From the centre of the wall face: x along the device row, y up, z outward.
- Hides a distribution board's terminals, shows the device handles and carries the door.
- Base: shoulder 369 x 197 mm at z 20.5; lip 366.3 x 194.3 up to z 25.5; screw posts on 326 x 122, tops at z 30, for 3.9 mm screws.
- Devices: 18 of 18 mm, noses 45 high, shoulders at z 63. The middle two are always used; others stay shut against 50 N until opened by hand.
- Door: 4.2 mm pins at x 177.6, z 82.3, tips at y ±71.4; height 137.6 at z 74; length 364.4 over the end walls, 367.8 at the face. Free end stops at z 72.5; hinge end reaches z 68.2 and swings 191°.
- Door's catch: tongue at x -177, 1 mm thick, with a 15 mm wide eye from z 68.75; bends 1.5 mm.
- Trunking 80 x 40 at x ±80, top or bottom.
- Circuit label: 320 x 14 x 0.25 mm, corner radius 1.5, stuck on below the window.
- Fits either way up. IP41, 650 °C glow wire; 50,000 yearly.

Device shoulders at z 63 put the back of the panel at z 64; at 2 mm thick, its front is at z 66. The window is 325 x 46 mm. Strips 8 mm wide shut all but its middle 37 mm. Each has a stiffening rib and hangs on 0.9 mm webs that break by hand.

The cover is injection moulded in ABS V0, with everything mirrored about the centre that has to fit either way up. Two hollow bands, 138 mm apart at the panel, hold 4.45 mm sockets for the pins. The side rim is at z 72.5 where the door stops, but at 67.6 by the hinge, so the door's end can swing past.

The catch is a post with four thin teeth and 45° holding ramps. A 1 mm slit under each tooth lets the mould's core form it without a slide.

At the trunking the wall thins to 1.15 mm up to z 46, for easy cutting. A rebate laps the base's lip by 4.5 mm to keep drips out.

The part in CadQuery (millimetres):

```python
"""Cover."""

import math

import cadquery as cq

WIDTH, HEIGHT, DEPTH = 369, 197, 95
SEAM_Z, SEAM_GAP = 21, 0.5
BAND_Z, BAND_FACE_R, BAND_R, EDGE_R = 87, 50, 13, 1.5
RIM_Z, RECESS_H = 72.5, 138  # the side rim that the door's free end shuts on, and the room between the bands
DRAFT, RIB_DRAFT = 1, 0.5
WALL, RIB, SLIT, INSIDE_R = 2, 1.2, 1, 0.6
WEB = 0.9
ENTRY_PITCH, ENTRY_W, ENTRY_Z = 160, 80, 46  # cable entries, in line with the trunking
LIP_H = 5
LIP_INSET = 1.35
LIP_PLAY = 0.2
POST_Z = 30
CLEAR_D = 4.3
SHOULDER_Z = SEAM_Z - SEAM_GAP
LIP_Z, REBATE_T = SHOULDER_Z + LIP_H, LIP_INSET - LIP_PLAY
RAIL_H = 7.5
SEAT_Z = 11.5
MODULE, MODULES, OPEN_MODULES, WINDOW_H, DEVICE_ROOM = 18, 18, 2, 46, 45
WINDOW_W, OPENING_W = MODULES * MODULE + SLIT, OPEN_MODULES * MODULE + SLIT
PANEL_Z = SEAT_Z + RAIL_H + DEVICE_ROOM + WALL
TRAY_W, BEZEL_W, BEZEL_H, STRIP_RIB_L, STRIP_RIB_H = 363, 1.5, 2.5, 42, 4.5
WELL_PITCH, WELL_D = (326, 122), 9
LABEL_L, LABEL_W, LABEL_T, LABEL_R, LABEL_Y, LABEL_PLAY = 320, 14, 0.25, 1.5, 36, 0.5
PIN_X = 177.6
PIN_Z = 82.3
PIN_D = 4.2
PIN_PLAY = 0.25
HINGE_RIM_Z = 67.6
TONGUE_X = -177
TONGUE_T = 1
NOSE_T = 1.5
NOSE_Z = 67.7
NOSE_L = 2.3
NOSE_LAND = 0.3
NOSE_LEAD = 3
CATCH = 1.5
TEETH, TOOTH_PITCH = 4, 3
NOSE_X = TONGUE_X - TONGUE_T / 2 + CATCH
TOOTH_PLACES = [(0, (i - (TEETH - 1) / 2) * TOOTH_PITCH) for i in range(TEETH)]


def level(z):
    return cq.Workplane("XY", origin=(0, 0, z))


def hood(inset=0):
    """The cover's body with its rounded bands, before the door's recess is taken out."""
    face_r = BAND_FACE_R - inset
    bands = (
        cq.Workplane("YZ", origin=(-WIDTH, 0, BAND_Z - BAND_FACE_R))
        .slot2D(RECESS_H + 2 * face_r, 2 * face_r)
        .extrude(2 * WIDTH)
    )
    return (
        level(SEAM_Z)
        .rect(WIDTH - 2 * inset, HEIGHT - 2 * inset)
        .extrude(DEPTH - SEAM_Z, taper=DRAFT)
        .intersect(bands)
        .edges("|X")
        .filter(lambda e: SEAM_Z + WALL < e.Center().z < BAND_Z - inset - WALL)
        .fillet(BAND_R - inset)
        .edges()
        .filter(lambda e: abs(e.Center().x) > WIDTH / 4 and e.Center().z > SEAM_Z + WALL)
        .fillet(max(EDGE_R - inset, INSIDE_R))
    )


def recess(width, height, wall=0):
    """The room between the bands, from the panel outward."""
    depth = DEPTH - PANEL_Z + wall
    flare = 2 * depth * math.tan(math.radians(DRAFT))
    return (
        level(DEPTH)
        .workplane(invert=True)
        .rect(width + flare, height + 2 * wall + flare)
        .extrude(depth, taper=DRAFT)
        .faces("<Z")
        .edges("|X")
        .fillet(INSIDE_R + wall)
    )


def cover_room(wall=WALL):
    """The hollow behind the cover; under each tooth of the catch is a 1 mm slit for the mould's core"""
    posts = (
        level(POST_Z + WALL - wall)
        .rarray(*WELL_PITCH, 2, 2)
        .circle(WELL_D / 2 + wall)
        .extrude(PANEL_Z - POST_Z - WALL, taper=-DRAFT)
    )
    slits = (
        level(PANEL_Z - WALL)
        .center(NOSE_X - NOSE_L / 2, 0)
        .pushPoints(TOOTH_PLACES)
        .rect(NOSE_L, SLIT)
        .extrude(NOSE_Z + NOSE_L - PANEL_Z + WALL)
    )
    return hood(wall).cut(recess(WIDTH, RECESS_H, wall)).cut(posts).union(slits)


# Shell with two bands, side rims and a sunken panel
cover = hood().cut(recess(TRAY_W, RECESS_H))
for side, rim_z in ((-1, RIM_Z), (1, HINGE_RIM_Z)):
    above_rim = level(rim_z).rect(WIDTH, HEIGHT).extrude(DEPTH)
    cover = cover.cut(recess(WIDTH / 2, RECESS_H).intersect(above_rim).translate((side * WIDTH / 2, 0, 0)))
cover = cover.cut(cover_room())

# Rebate for the base's lip
rebate = cq.Sketch().rect(WIDTH - 2 * REBATE_T, HEIGHT - 2 * REBATE_T).vertices().fillet(INSIDE_R)
cover = cover.cut(level(SEAM_Z).placeSketch(rebate).extrude(LIP_Z - SEAM_Z, taper=DRAFT))

# Thin panels, open to the rim, carry the base's entries on for trunking to 80 x 40 or 40 mm conduit
cover = cover.cut(
    level(SEAM_Z)
    .rarray(ENTRY_PITCH, 1, 2, 1)
    .rect(ENTRY_W, HEIGHT - 2 * REBATE_T)
    .extrude(ENTRY_Z - SEAM_Z, taper=DRAFT)
)

cover = cover.cut(
    level(POST_Z + WALL)
    .rarray(*WELL_PITCH, 2, 2)
    .circle(WELL_D / 2)
    .extrude(PANEL_Z - POST_Z, taper=-DRAFT)
)
cover = cover.cut(level(POST_Z).rarray(*WELL_PITCH, 2, 2).circle(CLEAR_D / 2).extrude(WALL))

# Window for 45 mm noses: ribbed half-module strips shut all but two modules until they are broken out
bezel = (
    level(PANEL_Z)
    .rect(WINDOW_W + 2 * BEZEL_W, WINDOW_H + 2 * BEZEL_W)
    .extrude(BEZEL_H)
    .edges("|Z")
    .fillet(BEZEL_W)
    .cut(level(PANEL_Z).rect(WINDOW_W, WINDOW_H).extrude(BEZEL_H))
)
strip_ribs = [((i + 0.5) * MODULE / 2, 0) for i in range(-MODULES, MODULES)]
cover = (
    cover.union(bezel)
    .cut(level(PANEL_Z).rect(OPENING_W, WINDOW_H).extrude(-WALL))
    .cut(level(PANEL_Z).rarray(MODULE / 2, 1, 2 * MODULES + 1, 1).rect(SLIT, WINDOW_H).extrude(-WALL))
    .cut(level(PANEL_Z).rarray(1, WINDOW_H - SLIT, 1, 2).rect(WINDOW_W, SLIT).extrude(WEB - WALL))
    .union(
        level(PANEL_Z)
        .pushPoints([(x, y) for x, y in strip_ribs if abs(x) > OPENING_W / 2])
        .rect(RIB, STRIP_RIB_L)
        .extrude(STRIP_RIB_H, taper=DRAFT)
    )
)

# A label recess on each side of the window, as the cover goes on either way up
cover = cover.cut(
    level(PANEL_Z)
    .rarray(1, 2 * LABEL_Y, 1, 2)
    .rect(LABEL_L + 2 * LABEL_PLAY, LABEL_W + 2 * LABEL_PLAY)
    .extrude(-LABEL_T)
    .edges("|Z")
    .fillet(LABEL_R + LABEL_PLAY)
)

# Hinge sockets in the bands
socket_l = RECESS_H + 4 * WALL
cover = cover.cut(
    cq.Workplane("XZ", origin=(PIN_X, socket_l / 2, PIN_Z))
    .circle((PIN_D + PIN_PLAY) / 2)
    .extrude(socket_l)
)

# Nose of the catch, a post with thin teeth: lead-in 37 degrees, holding ramp 45 degrees
root, tip_z = NOSE_X - NOSE_L, NOSE_Z + NOSE_L
top = tip_z + NOSE_LAND + NOSE_LEAD
cover = cover.union(
    level(PANEL_Z)
    .center(root - NOSE_T / 2, 0)
    .rect(NOSE_T, TEETH * TOOTH_PITCH)
    .extrude(top - PANEL_Z, taper=RIB_DRAFT)
)
tooth = (
    cq.Workplane("XZ", origin=(0, SLIT / 2, 0))
    .polyline(
        [
            (root - NOSE_T / 2, NOSE_Z),
            (root, NOSE_Z),
            (NOSE_X, tip_z),
            (NOSE_X, tip_z + NOSE_LAND),
            (root, top),
            (root - NOSE_T / 2, top),
        ]
    )
    .close()
    .extrude(SLIT)
)
for x, y in TOOTH_PLACES:
    cover = cover.union(tooth.translate((x, y, 0)))

result = cover
```
